An air cylinder's end caps are each held by six M6 x 40 screws that pull against a loose ring round the barrel. Please design that ring, 300 a year.

The barrel is 140 mm outside. A retaining ring in its wall stands out to 146 mm, and your ring bears on it with the face nearer the cap. The cap's face lies 15 mm from that same face; its M6 threads are 17 mm deep, on a 154 mm circle, the first at 30 degrees and then every 60. The cap is 168 mm across. The screws are tightened to 3 Nm, about 2.5 kN each, which outweighs the 9.3 kN that 7 bar can put on the cap. The ring has to go on before the retaining ring does.

Screws and retaining ring don't pull in line, so this ring is twisted. The screws sit at 77 mm radius, and the bearing face runs from 70.3 to 73 mm, which makes a lever of about 5.4 mm. The 15 kN of all six screws gives 15,000 x 5.35 / 2π = 12,800 Nmm in the ring's section. At a screw hole, (13.7 - 6.6) x 10² / 6 = 118 mm³ resists it: 108 MPa, under half the yield of 6061-T6.

So the ring is 10 mm thick. That also leaves the 40 mm screws 15 mm of thread in the cap. The bore is 140.6 mm, to slide over the barrel, and the outside matches the cap at 168 mm.

A flat ring suits laser cutting from plate. The six 6.6 mm holes are then drilled in a jig, and the ring is painted.

The part in CadQuery (millimetres):

```python
"""Flange ring."""

import cadquery as cq

CAP_D = 168
RING_BORE, RING_T, BOLT_R = 140.6, 10, 77  # its six screws take 3 N m each
CAP_R = CAP_D / 2

result = (
    cq.Workplane("XY")
    .circle(CAP_R)
    .circle(RING_BORE / 2)
    .extrude(RING_T)
    .faces(">Z")
    .workplane(origin=(0, 0, RING_T))
    .polarArray(BOLT_R, 30, 360, 6)
    .hole(6.6)
)
```
